- Closes one side of a worm-gear case and holds an output bearing. One design must serve both sides of two drives: 1,000 a year.
- Datum: shaft axis, case mid-plane z = 0.
- Case: 60 mm bore, face at z = 20, M4 threads on 35 mm radius at 30, 150, 210 and 330°.
- Bearing: 42 mm outside, z = 14 to 26, up to 4.9 kN radial. It is already on the shaft when the lid goes on. Two lids together leave 0.2 mm end play.
- Shaft 20 mm, with a 20 × 28 × 4 seal.
- A sensor or plate bears at z = 30.5, on M3 screws at (0, ±24.5).
- Stop pins, 6 × 14 mm, reach in to z = 8 on 25.5 mm radius: at 106.3 and 298.7° in one drive, 23.7 and 156.3° in the other. Each takes 1.8 kN.
- Cover posts stand outside 43 mm radius.
- The lid must come off for repair, though it fits tightly.

Spigot, bearing seat and seal bore must share one axis, so the lid is turned from 6061 with all three cut in one chucking.

The 59.97 mm spigot centres it in the case. The 42 mm seat is 12.1 mm deep for a 12 mm ring; 0.1 mm in each of two lids gives the 0.2 mm of end play. A 35 mm bore behind it leaves a shoulder under the outer ring only. The seal sits in a 28 mm mouth at the outer end.

A 79 mm flange, 3 mm thick, takes the four screws and stays inside the cover posts. Two M4 threads in it push the lid off.

All four stop-pin holes are drilled in every lid, so one part fits either drive. They are 8 mm deep and 0.02 mm under size for a press fit, with 1.5 mm of metal left toward seat and spigot. The 60 mm hub carries the sensor's threads.

CAD program (CadQuery, mm):

```python
"""Bearing lid."""

import math
import cadquery as cq

OUTPUT_BEARING = (20, 42, 12)
OUTPUT_BEARING_Z = 14
CASE_HALF = 20
CASE_BORE = 60
LID_D, LID_FLANGE, LID_HUB_D, LID_TOP = 79, 3, 60, 30.5
LID_SCREWS = [(35 * math.cos(math.radians(a)), 35 * math.sin(math.radians(a))) for a in (30, 150, 210, 330)]
LID_JACKS, LID_PLAY = [(0, 35), (0, -35)], 0.1  # threads to push a lid off; each H7 seat is so much deeper than its ring, which leaves the shaft its end play
SENSOR_SCREW_R, SEAL = 24.5, (20, 28, 4)
STOP_ARM_W = 12
OVERRUN = 3
STOP_PIN_R = 25.5
STOP_PIN_D = 6
STOP_PIN_IN = 8
STOP_OFFSET = OVERRUN + math.degrees(math.asin((STOP_ARM_W + STOP_PIN_D) / 2 / STOP_PIN_R))
ELBOW_RANGE, WRIST_RANGE = (-5, 140), 90
ELBOW = dict(middle=270 - sum(ELBOW_RANGE) / 2, sweep=ELBOW_RANGE[1] - ELBOW_RANGE[0])
WRIST = dict(middle=270, sweep=2 * WRIST_RANGE)
PRESS = 0.02  # the stop pins' holes are this much under size
PITCH = {2: 0.4, 3: 0.5, 4: 0.7, 5: 0.8, 6: 1, 8: 1.25, 10: 1.5, 12: 1.75}
CORE = {2: 1.6, 3: 2.5, 4: 3.3, 5: 4.2, 6: 5, 8: 6.8, 10: 8.5, 12: 10.2}
CLEAR = {2: 2.4, 3: 3.4, 4: 4.5, 5: 5.5, 6: 6.6, 8: 9, 10: 11}


def sin(degrees):
    return math.sin(math.radians(degrees))


def cos(degrees):
    return math.cos(math.radians(degrees))


def polar(radius, degrees):
    return radius * cos(degrees), radius * sin(degrees)


def spun(*points):
    """A body of revolution about z from its (radius, z) corners."""
    return cq.Workplane("XZ").polyline(points).close().revolve(360, (0, 0, 0), (0, 1, 0))


def stop_pins(drive):
    return [polar(STOP_PIN_R, drive["middle"] + s * (drive["sweep"] / 2 + STOP_OFFSET)) for s in (-1, 1)]


def lid_outline():
    """The turned faces as (radius, z): outside and bore from the inner end, then from the outer end."""
    spigot, seat, seal = CASE_BORE / 2 - 0.015, OUTPUT_BEARING[1] / 2, SEAL[1] / 2
    inside, shoulder, face = OUTPUT_BEARING_Z, OUTPUT_BEARING_Z + OUTPUT_BEARING[2] + LID_PLAY, CASE_HALF + LID_FLANGE
    return ([(spigot - 0.5, inside), (spigot, inside + 0.5), (spigot, CASE_HALF), (LID_D / 2, CASE_HALF), (LID_D / 2, face)],
            [(seat + 0.5, inside), (seat, inside + 0.5), (seat, shoulder), (seat - 3.5, shoulder), (seat - 3.5, LID_TOP - SEAL[2]), (seal, LID_TOP - SEAL[2])],
            [(LID_HUB_D / 2, LID_TOP), (LID_HUB_D / 2, face)], [(seal + 0.4, LID_TOP), (seal, LID_TOP - 0.4)])


def make_bearing_lid():  # one lid for both sides of both drives: it has the stop pins' holes for each
    spigot, seat, hub, mouth = lid_outline()
    inside, face = OUTPUT_BEARING_Z, CASE_HALF + LID_FLANGE
    flange = cq.Workplane("XY", origin=(0, 0, face))
    top = cq.Workplane("XY", origin=(0, 0, LID_TOP))
    sensor_screws = [(0, SENSOR_SCREW_R), (0, -SENSOR_SCREW_R)]

    lid = spun(*spigot, *hub[::-1], *mouth, *seat[::-1])
    lid = lid.copyWorkplane(flange).pushPoints(LID_SCREWS).hole(CLEAR[4], LID_FLANGE)
    lid = lid.copyWorkplane(flange).pushPoints(LID_JACKS).hole(4, LID_FLANGE)
    # blind threads, with the tap drill two pitches deeper
    lid = lid.copyWorkplane(top).pushPoints(sensor_screws).hole(3, 7)
    lid = lid.copyWorkplane(top).pushPoints(sensor_screws).hole(CORE[3], 7 + 2 * PITCH[3])

    pin_r = (STOP_PIN_D - PRESS) / 2
    pin_hole = spun((0, 0), (pin_r, 0), (pin_r, STOP_PIN_IN), (2.9, STOP_PIN_IN),
                    (0, STOP_PIN_IN + 1.74)).val()  # with the drill's point
    pin_holes = (
        cq.Workplane("XY", origin=(0, 0, inside))
        .pushPoints(stop_pins(ELBOW) + stop_pins(WRIST))
        .eachpoint(lambda loc: pin_hole.moved(loc), useLocalCoordinates=True)
    )
    return lid.cut(pin_holes)


result = make_bearing_lid()
```
